This beam is the right side of a small tracked robot's frame. It joins three crossbars and carries one gear motor and four wheel axles.

Datum: mid-length, top face, outer face; x runs to the rear.
- Crossbars lie on top at x = -153, 0 and 153. Each has four 4.5 mm holes on a 16 mm square, centred 17 mm inboard.
- Motor, inside: shaft at x = 147, 20 mm down, with a boss 12 mm across and 6 mm long. The 37 mm gearbox is centred 7 mm lower and has six M3 holes on a 31 mm circle, two of them level with its centre. The sprocket's hub starts 7 mm from the gearbox's face.
- Fixed axles: x = 63, 0 and -89, 20.7 mm down. Idler axle: x = -148, 20 mm down, sliding 5 mm either way. All have 5.9 mm spigots, 1.7 mm long. Inside, the idler and the axle at x = 0 each have an 18 mm washer.

Weight and scrub may put 2.0 N m into the wall at any axle. At the idler, track pull adds 2.0 N m about a vertical axis. Axle fixings are reached from inside. Users want spare holes. Indoor use; 1,000 a year.

An open section is needed, since the motor sits inside and the axle fixings are reached from there. Stock 6063-T6 angle, 35 × 35 × 2 mm, does this with no tooling. It is sawn to 336 mm, milled and anodised.

The 2 mm wall is just thicker than the 1.7 mm spigots, so an axle can clamp on it, and it leaves the motor's boss standing 4 mm proud. The idler is the worst place: 40 mm of leg, less a 16 mm slot, sees about 130 MPa from weight and scrub and, at right angles to it, 50 MPa from track pull. Together they count as up to 160 MPa, just under the 170 MPa or so at which this alloy yields, so this spot is to be load-tested.

The gearbox's top lies 8.5 mm down, clear of the flange. Its two lowest screw holes fall below the 35 mm leg, so four screws hold it. The boss passes a 14 mm hole.

The idler gets a level slot, 6 mm high with 10 mm of travel. The motor's screw pattern repeats at the middle and the front as spare M3 holes, though the idler's washer can cover the upper two at the front. The middle axle's washer laps the rims of the upper two there by 0.2 mm: a screw still passes, but a nut can't lie flat inside. Two 4.5 mm holes are spare as well.

CAD program (FreeCAD, mm):

```python
"""Right side beam."""

import math
import FreeCAD as App
import Part
from FreeCAD import Vector

CLEAR_M3, CLEAR_M4 = 3.4, 4.5  # ISO 273 medium
PITCH = 8.5
RUN_LINKS = 35  # pitches in each straight run
RUN_L = RUN_LINKS * PITCH
BEAM_L, BEAM_LEG, BEAM_T = 336, 35, 2  # stock angle 35 x 35 x 2
AXLE_DROP = 20  # from the beam's top to the sprocket and the idler
BAR_W = 30
BAR_X = (BEAM_L - BAR_W) / 2
BOLT_SQUARE, BOLT_INSET = 16, 17  # the four screws of a joint; their middle from the beam's back
SEAT_X, SEAT_D = 147, 14  # the motor's seat; its screw holes repeat in the middle and at the front, as spare holes
NEAR_AXLE_X, FAR_AXLE_X = 63, 89  # road wheels 1 and 3; each has a spare hole opposite
AXLE_HOLE_D = 6  # takes an axle's spigot
IDLER_TRAVEL = 5  # either way in a level slot of that width: 20 of track in all, more than two links
IDLER_SLACK = 2.5
ROAD_DROP = 0.7  # the three road wheels stand this much lower than the ends, and keep the weight off the gearbox on a floor
FRONT_X = SEAT_X - RUN_L  # the middle of the track's front bend
IDLER_X = FRONT_X + IDLER_SLACK
WHEEL_X = (NEAR_AXLE_X, 0, -FAR_AXLE_X, IDLER_X)
MOTOR_BOLT_R = 15.5
SHAFT_OFFSET = 7
MOTOR_BOLT_ANGLES = (-90, -30, 30, 90)  # from straight up; the other two holes hang below the beam


def polar(r, angle):
    return r * math.cos(math.radians(angle)), r * math.sin(math.radians(angle))


def beam_leg_holes():
    """(x, z, diameter) in the right beam's upright leg, z down from its top."""
    holes = [(x, AXLE_DROP + ROAD_DROP, AXLE_HOLE_D) for x in WHEEL_X[:-1]]
    holes += [(x, AXLE_DROP + ROAD_DROP, CLEAR_M4) for x in (-NEAR_AXLE_X, FAR_AXLE_X)]
    holes.append((SEAT_X, AXLE_DROP, SEAT_D))
    for x in (-SEAT_X, 0, SEAT_X):
        for angle in MOTOR_BOLT_ANGLES:
            rise, along = polar(MOTOR_BOLT_R, angle)
            holes.append((x + along, AXLE_DROP + SHAFT_OFFSET - rise, CLEAR_M3))
    return holes


def beam_flange_holes():
    """(x, y) in the top flange, y from the beam's back."""
    return [(x + i * BOLT_SQUARE / 2, BOLT_INSET + j * BOLT_SQUARE / 2) for x in (-BAR_X, 0, BAR_X) for i in (-1, 1) for j in (-1, 1)]


def slot(x, z, travel, width, depth):
    """A level slot along x, cut from y = 0 towards +y."""
    r = width / 2
    left, right = x - travel, x + travel
    edges = [
        Part.LineSegment(Vector(left, 0, z - r), Vector(right, 0, z - r)).toShape(),
        Part.Arc(Vector(right, 0, z - r), Vector(right + r, 0, z), Vector(right, 0, z + r)).toShape(),
        Part.LineSegment(Vector(right, 0, z + r), Vector(left, 0, z + r)).toShape(),
        Part.Arc(Vector(left, 0, z + r), Vector(left - r, 0, z), Vector(left, 0, z - r)).toShape(),
    ]
    return Part.Face(Part.Wire(edges)).extrude(Vector(0, depth, 0))


profile = [(0, 0), (BEAM_LEG, 0), (BEAM_LEG, BEAM_T), (BEAM_T, BEAM_T), (BEAM_T, BEAM_LEG), (0, BEAM_LEG), (0, 0)]
outline = Part.makePolygon([Vector(-BEAM_L / 2, y, z) for y, z in profile])
beam = Part.Face(outline).extrude(Vector(BEAM_L, 0, 0))

cuts = [Part.makeCylinder(CLEAR_M4 / 2, BEAM_T, Vector(x, y, 0)) for x, y in beam_flange_holes()]
cuts += [Part.makeCylinder(d / 2, BEAM_T, Vector(x, 0, z), Vector(0, 1, 0)) for x, z, d in beam_leg_holes()]
cuts.append(slot(IDLER_X, AXLE_DROP, IDLER_TRAVEL, AXLE_HOLE_D, BEAM_T))

result = beam.cut(cuts).removeSplitter()
Part.show(result)
```
